- The moving wall of a vacuum pump's chamber: it displaces the gas, seals it from the crankcase and guides the rod's top.
- Datum: the rubber's upper face at the clamped rim, at mid-stroke.
- A 0.25 mm PTFE film, bonded on top, meets the gas. It must roll and not be stretched.
- Steel carrier, moulded in: a disc 44 mm across, its faces 3 and 6 mm below the datum, on a neck that widens to 22 mm at the disc.
- Adapter below: bore 86 mm; a lip from 86 to 88 mm, 2.2 mm below the datum; then a groove out to 95 mm, 3.6 mm below it. A flat plate clamps the film from above.
- Chamber roof: 4.15 mm above the film's clamped face, flat over 52 mm, then an arc down to the clamped face at 86 mm.
- Motion: 4 mm up and down at 1,400 rpm, rocking 2.7° each way. Top clearance is 0.15 mm.
- Pressure: 1 bar either way, about 400 N.
- 4,000 a year.

The rubber has to flex, seal and hold the carrier, so CR is compression moulded onto carrier and film in one pressing. A ply of fabric close under the film carries the pressure.

- **Crown, 52 mm:** rigid over the carrier and matched to the roof's flat. It is domed by 0.2 mm, because the rocking lifts its edge near the top of the stroke.
- **Web, 17 mm wide and 2.2 mm thick:** a convolution 2 mm high holds about 0.6 mm of spare length. Near the bottom the crown's edge, with the dome and the rocking, lies up to 4.4 mm down, which needs √(17² + 4.4²) − 17 = 0.56 mm, so the film isn't stretched.
- **Bead, 4.5 mm high:** the groove leaves 3.6 mm, a squeeze of 20%. The bead hooks behind the lip, so the web can't pull it inward.
- **Wrap:** 2 mm of rubber reaches under the disc, in to 34 mm diameter. Even if it alone took the 400 N, the pressure would be 400/613 = 0.65 MPa.

The model, in FreeCAD:

```python
"""Diaphragm. As moulded, at mid-stroke: a bead to clamp, a web that rolls, and a thick crown round the carrier."""

import math

import FreeCAD as App
import Part
from FreeCAD import Vector

EDGE = 0.3
CHAMBER_D = 86
CROWN_D = 52
BLEND_R = 3
DIAPHRAGM_D = 94
WEB_T = 2.2
PAD_T = 3
WRAP_T = 2
BEAD_T = 4.5
BEAD_W = 2.4
CROWN_DROP = 0.2  # the rod's rock lifts the crown's edge 0.18 near dead centre; the dome keeps the top clearance all over it
ROLL_H = 2  # the convolution is as long as the roof's arc: it unrolls onto the roof at the top, and the stroke doesn't stretch the film
CARRIER_D, CARRIER_T, WRAP_D = 44, 3, 34


def toward(centre, point, radius):
    """The point at a radius from the centre, on the way to another point."""
    return centre + (point - centre).normalize() * radius


def arc(centre, start, end):
    """The short arc about a centre."""
    middle = toward(centre, (start + end) * 0.5, (start - centre).Length)
    return Part.Arc(start, middle, end).toShape()


def skin(z):
    """The diaphragm's face, from the axis out: domed crown, convolution, flat rim."""
    top, crown, bore = Vector(0, 0, z), Vector(CROWN_D / 2, 0, z - CROWN_DROP), Vector(CHAMBER_D / 2, 0, z)
    dome_r = ((CROWN_D / 2) ** 2 + CROWN_DROP ** 2) / (2 * CROWN_DROP)
    dome = Vector(0, 0, z - dome_r)
    circle = Part.Circle(crown, Vector((CROWN_D + CHAMBER_D) / 4, 0, z + ROLL_H), bore)
    roll, roll_r = circle.Center, circle.Radius

    # the blend between dome and convolution touches both from above
    span = (roll - dome).Length
    up = (roll - dome) * (1 / span)
    inward = Vector(-up.z, 0, up.x)
    along = ((dome_r + BLEND_R) ** 2 - (roll_r + BLEND_R) ** 2 + span ** 2) / (2 * span)
    inner = dome + up * along + inward * math.sqrt((dome_r + BLEND_R) ** 2 - along ** 2)

    # the blend between convolution and rim
    rise = z + BLEND_R - roll.z
    outer = Vector(roll.x + math.sqrt((roll_r + BLEND_R) ** 2 - rise ** 2), 0, z + BLEND_R)

    a, b = toward(dome, inner, dome_r), toward(roll, inner, roll_r)
    c, d = toward(roll, outer, roll_r), Vector(outer.x, 0, z)
    return [
        arc(dome, top, a),
        arc(inner, a, b),
        arc(roll, b, c),
        arc(outer, c, d),
        Part.LineSegment(d, Vector(DIAPHRAGM_D / 2, 0, z)).toShape(),
    ]


r, low = DIAPHRAGM_D / 2, -PAD_T - CARRIER_T - WRAP_T
crown, bore = Vector(CROWN_D / 2, 0, -CROWN_DROP - WEB_T), Vector(CHAMBER_D / 2, 0, -WEB_T)
foot = Vector(CARRIER_D / 2 + WRAP_T, 0, low)
circle = Part.Circle(bore, Vector((CROWN_D + CHAMBER_D) / 4, 0, ROLL_H - WEB_T), crown)
roll, roll_r = circle.Center, circle.Radius

# the blend under the web, between the convolution and the crown's side
down = (foot - crown).normalize()
outward = Vector(-down.z, 0, down.x)
offset = crown + outward * BLEND_R - roll
slide = offset.dot(down)
setback = -slide - math.sqrt(slide ** 2 - offset.dot(offset) + (roll_r - BLEND_R) ** 2)
blend = roll + offset + down * setback
web_end, side_end = toward(roll, blend, roll_r), crown + down * setback

# a ply of fabric in the rubber, close under the film, carries the pressure; it isn't drawn
edges = skin(0)
edges += Part.makePolygon([
    Vector(r, 0, 0),
    Vector(r, 0, -BEAD_T),
    Vector(r - BEAD_W, 0, -BEAD_T),
    Vector(r - BEAD_W - EDGE, 0, -WEB_T),
    bore,
]).Edges
edges += [arc(roll, bore, web_end), arc(blend, web_end, side_end)]
# the wrap holds the carrier's plate, under the pad
edges += Part.makePolygon([
    side_end,
    foot,
    Vector(WRAP_D / 2, 0, low),
    Vector(WRAP_D / 2 - 0.5, 0, low + WRAP_T),
    Vector(CARRIER_D / 2, 0, low + WRAP_T),
    Vector(CARRIER_D / 2, 0, -PAD_T),
    Vector(0, 0, -PAD_T),
    Vector(0, 0, 0),
]).Edges

section = Part.Face(Part.Wire(edges))
diaphragm = Part.makeSolid(section.revolve(Vector(0, 0, 0), Vector(0, 0, 1), 360))

result = diaphragm
Part.show(result)
```
